This part is the level elbow of a palletizing arm, 200 a year. Positions are (back, up) from the elbow axis, and y is across the arm.

It turns on the lower arm at (170, −277), between jaws at y 71 and 315, on two taper bearings of 100 mm outside diameter. A rear link, 100 mm wide at y 174, pulls at (653, −91) with up to 105 kN. A front link, 55 mm wide at y 80, pulls at (−256, 190) with 31 kN. The elbow reducer is 356 mm across from y 132 to 266, then has a 310 mm pilot, and is held by 24 M12 screws on a 166 mm radius. The forearm swings from 14° above level to 116° below. In an overrun, 1° past either end, its buffers strike with 198 kN, 205 mm from the axis at y 90. A 36 mm cable loom must cross from the lower pivot to the rear, out of the dust. There it leaves through the web's face at y 140 into a cable bridge, whose foot is held on that face by three M8 screws at (412, −112), (437, −103) and (476, −2).

Three pivots, a reducer seat and a cable way in one stiff body call for a cored casting. Ductile iron takes the buffers' blow without cracking, and the volume pays for the pattern. It is cast on its side, with 1° of draft on the main outlines.

The hub is 192 mm in radius and leaves 8 to 10 mm round the reducer. That is thin for 198 kN, so the nose doesn't end at the hub. A flare carries its load into the web, and a lug ties its underside to the hub's wall.

The rear fork's ears are 30 mm thick and 128 mm across. With 62 mm bores they see 52.5 kN / 1,980 mm² = 27 MPa. The nose's ears are 36 mm, and 28 mm where they are recessed round their bores.

The web is 65 mm thick with a 44 mm hollow, which hides the loom. Where the hollow meets the lower pivot, a cast drum closes the bearings off. Reducer seat, bearing seats and fork bores are machined after casting.

The model, in CadQuery:

```python
"""Rocker."""

import math
import cadquery as cq

ROCKER_PIVOT = (170, -277)  # from the elbow
REAR_SIDE, FRONT_SIDE = (483, 186), (-256, 190)  # short sides of the two parallelograms
DIP_RANGE = (-14, 116)
STOP_PLAY = 1  # degrees from the end of a range to its buffer
ZERO_PIN_D = 8  # a gauge pin through both links zeroes an axis: column ahead, lower arm upright, forearm level
TAIL_PIVOT = (ROCKER_PIVOT[0] + REAR_SIDE[0], ROCKER_PIVOT[1] + REAR_SIDE[1])
DRAFT = 1  # on the castings
STOCK = 4
LEAD_IN = 1
PRESS = 0.04
FIXTURE_D = 9  # holes by which large pieces are screwed to the machine's table
PITCH = {6: 1, 8: 1.25, 12: 1.75}
NEAR = (0, -1, 0)
FAR = (0, 1, 0)

ELBOW_GEARBOX = {
    "case": ((298, 56, 88), (356, 88, 222), (310, 222, 242)),  # rows; the last is its pilot
    "screws": (166, 24, 7.5),  # radius, count, first angle
    "bearing": (236, 272, 20),  # bore, outside, width
    "end": 248,  # of the carrier
}
ROCKER_PARTING, ROCKER_R, ROCKER_Y, WEB_Y, ROCKER_BOSS_R = 172, 192, (130, 308), (140, 205), 75
TEARDROP = [(0, 0, ROCKER_R), (108, -186), (130, -228), (238, -256), (296, -209), (326, -194, 0, 12)]
WEB = [(-27, 194), (-27, 0), (310, -192), (403, -175), (517, -144), (*TAIL_PIVOT, 58), (602, -8), (65, 183)]
TAIL_ANGLE, TAIL_FLARE, TAIL_Y, TAIL_GAP_Y, TAIL_R = 32, (434, 515), (90, 258), (120, 228), 64
TAIL_GAP = [(530, -200), (760, -200), (760, 20), (622, 20), (580, -80)]
CROWN = [(-27, 131, 195), (-27, 243, 195), (65, 141, 184), (65, 229, 184), (197, 204, 134), (197, 141, 134), (-27, 131, 120), (-27, 243, 120)]
NOSE_Y, NOSE_GAP_Y, NOSE_GAP = (12, 148), (48, 112), [(-320, 50), (-178, 50), (-200, 140), (-200, 250), (-320, 250)]
NOSE = [(*FRONT_SIDE, 48), (-210, 102), (-180, 142), (-205, 228)]
NOSE_FLARE = [(-205, 12, 228), (-180, 12, 142), (-210, 12, 102), (-205, 148, 228), (-210, 148, 102), (-168, 282, 76), (-36, 275, 183), (66, 132, 178), (-150, 132, 90), (-60, 282, 100)]
ROCKER_LUG = [(-204, 58, 22), (-182, -50), (-150, 112), (-196, 144), (-224, 116)]
ROCKER_ROOM_Y = (150, 194)
ROCKER_ROOM = [(90, -360), (272, -360), (272, -195, 0, 30), (450, -145, 0, 30), (520, -70, 0, 15), (480, -35, 0, 15), (410, -82, 0, 30), (205, -140, 0, 50), (195, -240), (90, -280)]
ROCKER_POCKET, ROCKER_POCKET_Y = [(136, -150), (165, -200), (280, -196), (200, -40)], (168, 275)
NOSE_POCKET, NOSE_POCKET_Z = [(-205, 66), (-165, 80), (-136, 150), (-136, 180), (-156, 180), (-178, 140), (-178, 104), (-205, 104)], (154, 184)
ROCKER_WINDOW = [(472, -88, 24), (516, -40, 22)]
ELBOW_BUFFER, ELBOW_STOP, ELBOW_LUG, ABUTMENT_L = (54, 76, 45), (205, 90), (262, 292), 70  # lever and y; the lug's faces, as angles on the forearm
ELBOW_ZERO = (338, 75)  # angle and y of the gauge pin's holes
ROOT_R = 181
ELBOW_MOTOR_Y = 44
REAR_LINK_Y, REAR_LINK_W = 174, 100
FRONT_LINK_Y = 80
FRONT_LINK_W = 55
FOOT = [(381, -127), (472, -122), (522, -108), (574, 12), (579, 58), (520, 44), (488, -22), (446, -70), (382, -115)]
FOOT_Y = 86
FOOT_SCREWS = [(412, -112), (437, -103), (476, -2)]


class Pivot:
    """Two opposed taper roller bearings in a boss. Their pin runs through both ears of a fork, in caps that are screwed to its ends and clamp the cones against a spacer."""

    def __init__(self, bearing, y, boss, seat, face, cap_d, cover=0):
        self.bearing = bearing
        self.y = y  # middle plane
        self.boss, self.seat, self.face = boss, seat, face  # half widths: the boss, the caps' seats, the caps' faces
        self.cap_d = cap_d
        self.cover = cover  # a bonded disc over the screws of a raised cap


BEARINGS = {"33013": (65, 100, 27, 80, 10), "33010": (50, 80, 24, 62, 8), "32006": (30, 55, 17, 40, 7)}
CAP_PEGS = {"33013": (6, 16, 46), "33010": (5, 16, 36.5), "32006": (3, 12, 23.5)}  # diameter, length, radius; a peg in the ear keeps each cap from turning
PEG_PROUD = 6
DRUM_WALL, DRUM_HALF = 8, 32  # a cast drum round the pin shuts the bearings off from a cable way
ARM_PIVOT = Pivot("33013", 193, 118, 157, 179, 150, 2)
TAIL = Pivot("33010", REAR_LINK_Y, REAR_LINK_W / 2, 84, 104, 130, 2)
FRONT = Pivot("32006", FRONT_LINK_Y, FRONT_LINK_W / 2, 60, 68, 54)  # flush caps


def tangents(circles):
    """(start, end, way) of the straight line from each circle to the next."""
    lines = []
    for (a, ra), (b, rb) in zip(circles, circles[1:] + circles[:1]):
        ahead = (b - a).normalized()
        sine = (ra - rb) / (b - a).Length
        way = ahead * math.sqrt(1 - sine**2) + cq.Vector(-ahead.y, ahead.x) * sine
        out = cq.Vector(way.y, -way.x)
        lines.append((a + out * ra, b + out * rb, way))
    return lines


def outline(nodes, y, inset=0):
    """The wire round an anticlockwise row of corners, wrapped circles and rounded corners, as (x, z) at y."""
    circles = [(cq.Vector(*node[:2]), node[2] if len(node) == 3 else 0) for node in nodes]
    ways = [line[2] for line in tangents(circles)]
    for k, node in enumerate(nodes):
        centre, r = circles[k]
        if len(node) == 3:
            circles[k] = centre, r - inset
            continue
        u, v = ways[k - 1] * -1, ways[k]
        bend = math.copysign(1, v.cross(u).z)
        bisector = (u + v).normalized() * (1 / math.sin(math.acos(u.dot(v)) / 2))
        if len(node) == 4:
            circles[k] = centre + bisector * node[3], bend * node[3] - inset
        else:
            circles[k] = centre + bisector * (bend * inset), 0
    lines = tangents(circles)
    wire = cq.Workplane("XZ", origin=(0, y, 0)).moveTo(lines[0][0].x, lines[0][0].y)
    for (_, end, _), following in zip(lines, lines[1:] + lines[:1]):
        wire = wire.lineTo(end.x, end.y)
        if (following[0] - end).Length > 1e-6:
            wire = wire.tangentArcPoint((following[0].x, following[0].y), relative=False)
    return wire.close()


def about(half, middle=0):
    return middle - half, middle + half


def polar(r, angle, centre=(0, 0)):
    return centre[0] + r * math.cos(math.radians(angle)), centre[1] + r * math.sin(math.radians(angle))


def circle_of(r, count, first=0, centre=(0, 0)):
    return [polar(r, first + 360 * k / count, centre) for k in range(count)]


def prism(nodes, span):
    """Extrudes an outline along y, over a span."""
    return outline(nodes, max(span)).extrude(abs(span[1] - span[0]))


def disc(r, span, centre=(0, 0)):
    """A cylinder along y, over a span."""
    return cq.Workplane("XZ", origin=(0, max(span), 0)).moveTo(*centre).circle(r).extrude(abs(span[1] - span[0]))


def drafted(nodes, parting, end):
    """Extrudes an outline from a parting plane to one end, with draft."""
    inset = abs(end - parting) * math.tan(math.radians(DRAFT))
    return cq.Workplane(obj=cq.Solid.makeLoft([outline(nodes, parting).val(), outline(nodes, end, inset).val()], True))


def drafted_disc(r, parting, end, centre=(0, 0)):
    height = abs(end - parting)
    way = cq.Vector(0, math.copysign(1, end - parting), 0)
    cone = cq.Solid.makeCone(r, r - height * math.tan(math.radians(DRAFT)), height, cq.Vector(centre[0], parting, centre[1]), way)
    return cq.Workplane(obj=cone)


def polyhedron(points):
    """The convex solid that spans a set of points."""
    corners, sides, faces = [cq.Vector(*p) for p in points], {}, []
    for a in corners:
        for b in corners:
            for c in corners:
                out = (b - a).cross(c - a)
                heights = [out.dot(p - a) for p in corners]
                if out.Length > 1e-6 and max(heights) < 1e-6:
                    sides[tuple(k for k, h in enumerate(heights) if h > -1e-6)] = out.normalized()
    for side, out in sides.items():
        ring = [corners[k] for k in side]
        middle = sum(ring, cq.Vector()) * (1 / len(ring))
        u = ring[0] - middle
        v = out.cross(u)
        ring = sorted(ring, key=lambda p: math.atan2(v.dot(p - middle), u.dot(p - middle)))
        faces.append(cq.Face.makeFromWires(cq.Wire.makePolygon(ring, close=True)))
    return cq.Workplane(obj=cq.Solid.makeSolid(cq.Shell.makeShell(faces)))


def tap_drill(d, depth):
    """Diameter and depth of the hole under a thread."""
    return round(d - PITCH[d], 1), depth + 3 * PITCH[d]


def drill_point(d):
    return d / 2 / math.tan(math.radians(59))


def cutter(kind, at, way, d, depth=0):
    """The room that a machined round feature takes, from the middle of its mouth into the metal.

    face: a flat seat; room: a milled recess; pilot: one that locates; bore: a bored seat; drill, ream, tap: holes."""
    r = d / 2
    if kind == "face":
        line = [(r, -STOCK), (r, 0), (0, 0)]
    elif kind in ("pilot", "bore"):
        line = [(r + LEAD_IN, 0), (r, LEAD_IN), (r, depth), (0, depth)]
    elif kind == "tap":
        core, deep = tap_drill(d, depth)
        line = [(r, 0), (r, depth), (core / 2, depth), (core / 2, deep), (0, deep + drill_point(core))]
    else:
        line = [(r, 0), (r, depth), (0, depth + drill_point(d) * (kind in ("drill", "ream")))]
    tool = cq.Workplane("XZ").polyline([(0, line[0][1]), *line]).close().revolve(360, (0, 0, 0), (0, 1, 0))
    return tool.val().moved(cq.Plane(origin=at, normal=way).location)


def across(points, y):
    return [(x, y, z) for x, z in points]


def holes(kind, points, way, d, depth):
    return [cutter(kind, p, way, d, depth) for p in points]


def cone_face(pivot):
    """How far from a pivot's middle its bearings end."""
    return pivot.boss - BEARINGS[pivot.bearing][4] - LEAD_IN


def boss_cuts(pivot, x, z, d):
    """Two bearing seats back to back, with a shoulder between them."""
    _, outside, width, *_ = BEARINGS[pivot.bearing]
    shoulder, cuts = cone_face(pivot) - width, []
    for side in (-1, 1):
        mouth, way = (x, pivot.y + side * pivot.boss, z), (0, -side, 0)
        cuts += [cutter("face", mouth, way, d), cutter("bore", mouth, way, outside - PRESS, pivot.boss - shoulder)]
    return cuts


def fork_cuts(pivot, x, z, gap):
    """The seats of both caps in a fork's ears, with the holes of their pegs."""
    hub, (peg_d, peg_l, peg_r), cuts = BEARINGS[pivot.bearing][3], CAP_PEGS[pivot.bearing], []
    for side, inner_face in zip((-1, 1), gap):
        seat, way = (x, pivot.y + side * pivot.seat, z), (0, -side, 0)
        if pivot.cover:
            cuts.append(cutter("face", seat, way, pivot.cap_d))
        else:
            cuts.append(cutter("room", (x, pivot.y + side * pivot.face, z), way, pivot.cap_d + 1, pivot.face - pivot.seat))
        cuts += [cutter("bore", seat, way, hub, abs(seat[1] - inner_face) + 1), cutter("ream", (x, seat[1], z - peg_r), way, peg_d, peg_l - PEG_PROUD + 1)]
    return cuts


def radial(r, angle, y, centre=(0, 0)):
    """Mouth and way of a hole that points at an axis along y."""
    return across([polar(r, angle, centre)], y)[0], across([polar(-1, angle)], 0)[0]


def grease_way(pivot, centre, r, angle, aside=0):
    """A nipple's thread, and the hole from it to the room between a pivot's bearings."""
    mouth = radial(r, angle, pivot.y + aside, centre)
    return [cutter("tap", *mouth, 6, 7), cutter("drill", *mouth, 4.5, r - BEARINGS[pivot.bearing][0] / 2 - 4)]


def case_side_cuts(box, y):
    """The seat of a reducer's case, for a motor flange at y."""
    pilot_d, start, end = box["case"][-1]
    seat = y + start
    return [cutter("face", (0, seat, 0), FAR, box["case"][-2][0] + 2), cutter("pilot", (0, seat, 0), FAR, pilot_d, end - start + 2),
            *holes("tap", across(circle_of(*box["screws"]), seat), FAR, 12, 25)]


ELBOW_LANDINGS = [(lug + dip + side * STOP_PLAY - 90, side) for lug, dip, side in zip(ELBOW_LUG, DIP_RANGE, (-1, 1))]


def abutment(angle, side, span=(0, ABUTMENT_L)):
    """The outline of the block that one of the forearm's buffers lands on, over a span from its face."""
    a, b = about(ELBOW_BUFFER[0] / 2 + 6, ELBOW_STOP[0])
    c, d = [side * (ELBOW_BUFFER[2] + z) for z in span]
    return [polar(v, angle + 90, polar(u, angle)) for u, v in ((a, c), (b, c), (b, d), (a, d))]


# the casting's skin
near = [(-300, WEB_Y[0]), (TAIL_FLARE[0], WEB_Y[0]), (TAIL_FLARE[1], TAIL_Y[0]), (800, TAIL_Y[0])]
far = [(800, TAIL_Y[1]), (TAIL_FLARE[1], TAIL_Y[1]), (TAIL_FLARE[0], WEB_Y[1]), (-300, WEB_Y[1])]
flare = cq.Workplane("XY").polyline(near + far).close().extrude(600, both=True).rotate((0, 0, 0), (0, 1, 0), TAIL_ANGLE)
boss_y = about(ARM_PIVOT.boss, ARM_PIVOT.y)

rocker = (
    drafted(WEB, ROCKER_PARTING, TAIL_Y[0])
    .union(drafted(WEB, ROCKER_PARTING, TAIL_Y[1]))
    .intersect(flare)
    .union(disc(TAIL_R, TAIL_Y, TAIL_PIVOT))
    .cut(prism(TAIL_GAP, TAIL_GAP_Y))
    .cut(outline(FOOT, WEB_Y[0]).offset2D(2).extrude(WEB_Y[0] - FOOT_Y))  # landing of the cable bridge
    .union(drafted(TEARDROP, ROCKER_PARTING, WEB_Y[0]).union(drafted(TEARDROP, ROCKER_PARTING, ROCKER_Y[1])))
    .union(drafted_disc(ROCKER_R - 2, WEB_Y[0], ROCKER_Y[0]))
    .union(drafted_disc(ROCKER_BOSS_R, ROCKER_PARTING, boss_y[0], ROCKER_PIVOT).union(drafted_disc(ROCKER_BOSS_R, ROCKER_PARTING, boss_y[1], ROCKER_PIVOT)))
    .union(drafted(ROCKER_LUG, ROCKER_PARTING, WEB_Y[0]))
    .union(polyhedron(CROWN))
    .union(polyhedron(NOSE_FLARE))
    .union(prism(NOSE, NOSE_Y))
)
for landing in ELBOW_LANDINGS:
    rocker = rocker.union(prism(abutment(*landing), (NOSE_GAP_Y[0], NOSE_Y[1])))
rocker = (
    rocker
    .cut(prism(abutment(*ELBOW_LANDINGS[0], (-ABUTMENT_L, 0)), (NOSE_Y[0], ROCKER_Y[0] + STOCK)))  # the buffer's way under the nose
    .cut(prism(NOSE_GAP, NOSE_GAP_Y))
    .cut(disc(ROOT_R + 3, (0, ROCKER_Y[0])))
)

# its hollows
pin_r = BEARINGS[ARM_PIVOT.bearing][1] / 2 - STOCK
drum_y = about(DRUM_HALF, ROCKER_PARTING)
drum = disc(pin_r + 1, drum_y, ROCKER_PIVOT).cut(disc(pin_r + 1 - DRUM_WALL, drum_y, ROCKER_PIVOT))
seat_y = ELBOW_MOTOR_Y + ELBOW_GEARBOX["case"][-1][1]
rocker = (
    rocker
    .cut(prism(ROCKER_ROOM, ROCKER_ROOM_Y))
    .cut(prism(ROCKER_WINDOW, (WEB_Y[0], ROCKER_PARTING)))
    .cut(prism([(*p, 0, 12) for p in ROCKER_POCKET], ROCKER_POCKET_Y))
    .cut(cq.Workplane("XY", origin=(0, 0, NOSE_POCKET_Z[0])).polyline(NOSE_POCKET).close().extrude(NOSE_POCKET_Z[1] - NOSE_POCKET_Z[0]))
    .cut(disc(pin_r, boss_y, ROCKER_PIVOT))
    .union(drum)
    .cut(disc(ELBOW_GEARBOX["case"][1][0] / 2 + STOCK, (ROCKER_Y[0], seat_y)))
    .cut(disc(ELBOW_GEARBOX["bearing"][0] / 2 + 5, (seat_y, ELBOW_MOTOR_Y + ELBOW_GEARBOX["end"] + 5)))  # clears the far end of the carrier
)

# machining
ROCKER_GREASE = grease_way(ARM_PIVOT, ROCKER_PIVOT, ROCKER_BOSS_R, 190, 30)
ROCKER_FIXTURE = [*holes("drill", across([ROCKER_LUG[0][:2], (236, -112), (556, -14), (512, 4)], WEB_Y[0]), FAR, FIXTURE_D, 120), cutter("drill", (236, ROCKER_Y[1], -112), NEAR, FIXTURE_D, 50)]
ROCKER_CUTS = [*case_side_cuts(ELBOW_GEARBOX, ELBOW_MOTOR_Y),
               *boss_cuts(ARM_PIVOT, *ROCKER_PIVOT, 2 * ROCKER_BOSS_R), *fork_cuts(TAIL, *TAIL_PIVOT, TAIL_GAP_Y), *fork_cuts(FRONT, *FRONT_SIDE, NOSE_GAP_Y),
               *holes("tap", across(FOOT_SCREWS, WEB_Y[0]), FAR, 8, 16), cutter("ream", *radial(ROCKER_R + ABUTMENT_L, *ELBOW_ZERO), ZERO_PIN_D, ROCKER_R + ABUTMENT_L - ROOT_R),
               *ROCKER_GREASE, *ROCKER_FIXTURE]

result = cq.Workplane(obj=rocker.val().cut(*ROCKER_CUTS).clean())
```
